The camera pod of a drone needs its front housing; 100,000 a year. Measure z along the common axis of the two fisheye lenses from the pod's middle, and "ahead" forward of that axis.

The fisheyes leave the pod at both ends through necks of 17.4 mm, under lens rings that start at z = ±35. Their glass, at about ±38, sees 10 degrees past its own plane. Two forward cameras end 20.3 ahead at z = ±24.5; each gets a glued bezel 13.4 wide and 11 high. Between them a glued light diffuser needs an opening of 9.6 x 24 and a flat face 14.3 ahead.

The cameras' metal carrier enters from behind, already assembled. Its lugs, 1.1 thick, are clamped by 1.4 mm thread-forming screws at x = ±11.3, z = ±21.5, between your part at -3.4 and the back cover at -4.5. The screws reach 2.9 mm into your part. The back cover's hanger plates come out sideways between z = -9.8 and 15.8. Behind each lens the back cover has a round end, 22.2 wide at -4.5, which lies between 26.2 and 34.8 from the pod's middle. The pod hangs between cheeks 34 mm apart and moves up to 2 mm at its ends. Keep it light.

Since the carrier comes in complete from behind, the housing is one open bowl, drawn off toward the nose in a two-plate mould. I use PC-ABS with a 0.9 mm wall: it takes glue well and gives a clean visible face.

The lens necks cannot pass through closed holes, so each end has a round-bottomed notch, open to the back, with 0.15 mm round the neck. Two side notches let the hanger plates out. Their edges lean 3 degrees, so the steel shuts without scraping. Both ends are also cut back to -4.5, 22.8 mm wide, for the back cover's round ends. The edges of these cuts lean 3 degrees too: at 1.2 degrees, which is 0.2 in 9.5 mm, they would scrape. Elsewhere the sides run on to 9.5 behind the axis and hide the joint with the back cover.

Two snouts reach 21.3 ahead and wrap the forward cameras; between them the face steps back to 14.3 for the diffuser. Each snout stays just under the lens ring and falls to 31.1 at its nose. The fisheye's 10-degree line passes there at 38 - 21.3 × tan 10° = 34.2, so the nose stays out of the picture.

Four bosses of 3.2 mm start at -3.4, with 1.15 pilot holes 3.6 deep. At 29 mm the housing clears the cheeks.

CAD program (CadQuery, mm):

```python
"""Pod shell."""

import math
import cadquery as cq

SHELL = 0.9
SHUT_OFF = 3.0  # for the edges of the notches, where steel shuts on steel
PILOT = 1.15
BOSS = 3.2
STEREO_HALF = 24.5
POD_NOSE, POD_FACE, POD_SPLIT, POD_SKIRT = 21.3, 14.3, -4.5, -9.5
LENS_SEAT = 35
LENS_NECK_D = 17.4
SNOUT = [(-11, 13.9, 7, 34.95, 4, 10.9, 3, 1.5), (-3, 13.1, 8.4, 34.85, 4, 10.6, 3.6, 1.5), (4, 11.9, 10, 34.7, 4.5, 9.5, 4, 2), (11, 10.3, 12.4, 34.3, 4.6, 7, 4, 3),
         (17, 8.8, 15.5, 32.6, 5, 5.2, 3.5, 4.4), (POD_NOSE, 7.7, 17.9, 31.1, 5.3, 4.6, 3.1, 5.3)]
TRUNK = [(-11, 14.6, 32.2, 2), (4, 13.8, 20.6, 2), (POD_FACE, 7.2, 15.4, 1.6)]  # ahead, half width, half height, radius
WINDOW = (13.6, 11.2, 4.5)
DIFFUSER_WINDOW = (9.6, 24)
CARRIER_WALL = 1.1
POD_SCREW_X, POD_SCREW_Z = 11.3, 21.5
SIDE = "YZ"  # sketches in (y, z), along x
ACROSS = "XZ"  # sketches in (x, z), toward the nose


def tan(degrees):
    return math.tan(math.radians(degrees))


def both(half):
    """A symmetric outline from its right half."""
    return [*half, *((-u, v, r) for u, v, r in reversed(half))]


def oblong(width, height, radius):
    return [(i * width / 2, j * height / 2, radius) for i, j in ((1, -1), (1, 1), (-1, 1), (-1, -1))]


def turns(corners):
    """Each corner with the directions of the edges into and out of it."""
    points = [cq.Vector(u, v, 0) for u, v, _ in corners]
    return [(p, (p - points[k - 1]).normalized(), (points[(k + 1) % len(points)] - p).normalized(), corners[k][2]) for k, p in enumerate(points)]


def inset(corners, by):
    """An anticlockwise convex outline moved inward."""
    out = []
    for p, a, b, r in turns(corners):
        p = p + cq.Vector(-a.y - b.y, a.x + b.x, 0) * (by / (1 + a.dot(b)))
        out.append((p.x, p.y, max(r - by, 0.25)))
    return out


def outline(corners, height=0.0):
    """Lines and arcs round the corners; radii too large for their edge shrink to fit."""
    legs = turns(corners)
    wanted = [r * math.tan(a.getAngle(b) / 2) for _, a, b, r in legs]
    fits = [min(1, 0.94 * (legs[k][0] - legs[k - 1][0]).Length / max(wanted[k] + wanted[k - 1], 1e-9)) for k in range(len(legs))]
    arcs = []
    for k, (p, a, b, _) in enumerate(legs):
        run = wanted[k] * min(fits[k], fits[(k + 1) % len(legs)])
        p = p + cq.Vector(0, 0, height)
        arcs.append((p - a * run, a, p + b * run, run))
    edges = []
    for k, (start, way, end, run) in enumerate(arcs):
        edges.append(cq.Edge.makeLine(arcs[k - 1][2], start))
        if run:
            edges.append(cq.Edge.makeTangentArc(start, way, end))
    return cq.Wire.assembleEdges(edges)


def eased(rows, count):
    """Rows at even steps on curves that pass through the given ones and never overshoot them."""
    steps = [math.dist(a[:3], b[:3]) for a, b in zip(rows, rows[1:])]
    rates = [[(v - u) / h for u, v in zip(a, b)] for a, b, h in zip(rows, rows[1:], steps)]
    slopes = [rates[0], *([2 * p * q / (p + q) if p * q > 0 else 0 for p, q in zip(a, b)] for a, b in zip(rates, rates[1:])), rates[-1]]
    out = []
    for i in range(count):
        s, k = i * sum(steps) / (count - 1), 0
        while k < len(steps) - 1 and s > steps[k]:
            s, k = s - steps[k], k + 1
        t, h = s / steps[k], steps[k]
        out.append([(1 + 2 * t) * (1 - t) ** 2 * a + t * (1 - t) ** 2 * h * p + t * t * (3 - 2 * t) * b + t * t * (t - 1) * h * q for a, b, p, q in zip(rows[k], rows[k + 1], slopes[k], slopes[k + 1])])
    return out


def stack(levels, smooth=False):
    """A loft toward the nose through (height, corners) levels."""
    place = cq.Location(cq.Plane.named(ACROSS))
    return cq.Solid.makeLoft([outline(corners, height).moved(place) for height, corners in levels], not smooth)


def pod_form(wall=0.0):
    rows = eased(SNOUT, 8)
    rows[-1][0] -= wall
    rows[0][0] -= wall
    snout = stack([(ahead, inset(both([(half, inner + wall * 0.2, r0), (half, outer - facet, r1), (flat, outer, r1)]), wall * 1.05)) for ahead, half, inner, outer, r0, flat, facet, r1 in rows], smooth=True)
    trunk = stack([(ahead - wall * back, oblong(2 * (half - wall * thick), 2 * (high - wall * 1.2), r)) for (ahead, half, high, r), back, thick in zip(TRUNK, (1, 0.3, 1), (1, 1, 0.6))])
    return cq.Workplane(obj=trunk.fuse(snout, snout.mirror("XY")).clean())


POD_EAR = POD_SPLIT + CARRIER_WALL  # the carrier's ears lie between the shell's bosses and the back
POD_SCREWS = [(i * POD_SCREW_X, j * POD_SCREW_Z) for i in (1, -1) for j in (1, -1)]
EAR_FROM, EAR_TO = -9.8, 15.8  # the back's ears, along the lens axis


def pod_rim():
    """The shell's rim, as a broken line of (z, ahead)."""
    return [(-40, POD_SPLIT), (0.2 - LENS_SEAT, POD_SPLIT), (4 - LENS_SEAT, POD_SKIRT), (LENS_SEAT - 4, POD_SKIRT), (LENS_SEAT - 0.2, POD_SPLIT), (40, POD_SPLIT)]


def behind_rim():
    points = [(30, -40), (30, 40), *((-ahead, z) for z, ahead in reversed(pod_rim()))]
    return cq.Workplane(SIDE).polyline(points).close().extrude(30, both=True)


def pod_notches():
    """Open toward the back: for the two fisheyes, the back's round ends and its ears."""
    neck = LENS_NECK_D / 2 + 0.15
    lean = tan(SHUT_OFF)
    fisheye = both([(neck * (1 - lean), -neck, neck - 0.3), (neck + 14 * lean, 14, 0)])
    fisheyes = cq.Workplane("XY").add(outline(fisheye, 30)).toPending().extrude(8).mirror("XY", union=True)
    wide = 11.4 + (14 + POD_SPLIT) * lean
    ends = (
        cq.Workplane("XY")
        .workplane(offset=26)
        .polyline([(11.4, -POD_SPLIT), (wide, 14), (-wide, 14), (-11.4, -POD_SPLIT)])
        .close()
        .extrude(12)
        .mirror("XY", union=True)
    )
    wider = 0.2 + (14 + POD_SPLIT) * lean
    ears = (
        cq.Workplane(SIDE)
        .workplane(offset=12)
        .polyline([(-POD_SPLIT, EAR_FROM - 0.2), (14, EAR_FROM - wider), (14, EAR_TO + wider), (-POD_SPLIT, EAR_TO + 0.2)])
        .close()
        .extrude(4)
        .mirror("YZ", union=True)
    )
    return [fisheyes, ends, ears]


boss_length = 10 - POD_EAR
boss = cq.Solid.makeCone(BOSS / 2, BOSS / 2 + boss_length * tan(0.6), boss_length)
bosses = (
    cq.Workplane(ACROSS)
    .workplane(offset=POD_EAR)
    .pushPoints(POD_SCREWS)
    .eachpoint(lambda loc: boss.moved(loc), True)
)
pilots = (
    cq.Workplane(ACROSS)
    .workplane(offset=POD_EAR - 1)
    .pushPoints(POD_SCREWS)
    .circle(PILOT / 2)
    .extrude(4.6)
)
windows = (
    cq.Workplane(ACROSS)
    .workplane(offset=POD_NOSE - 1.2)
    .rarray(1, 2 * STEREO_HALF, 1, 2)
    .rect(*WINDOW[:2])
    .extrude(2)
    .edges("|Y")
    .fillet(WINDOW[2])
)
diffuser_window = (
    cq.Workplane(ACROSS)
    .workplane(offset=POD_FACE - 1.5)
    .rect(*DIFFUSER_WINDOW)
    .extrude(2)
    .edges("|Y")
    .fillet(1.5)
)

shell = (
    pod_form()
    .cut(behind_rim())
    .cut(pod_form(SHELL))
    .union(pod_form(SHELL / 2).intersect(bosses))
    .cut(pilots)
)
for notch in pod_notches():
    shell = shell.cut(notch)

result = shell.cut(windows).cut(diffuser_window)
```
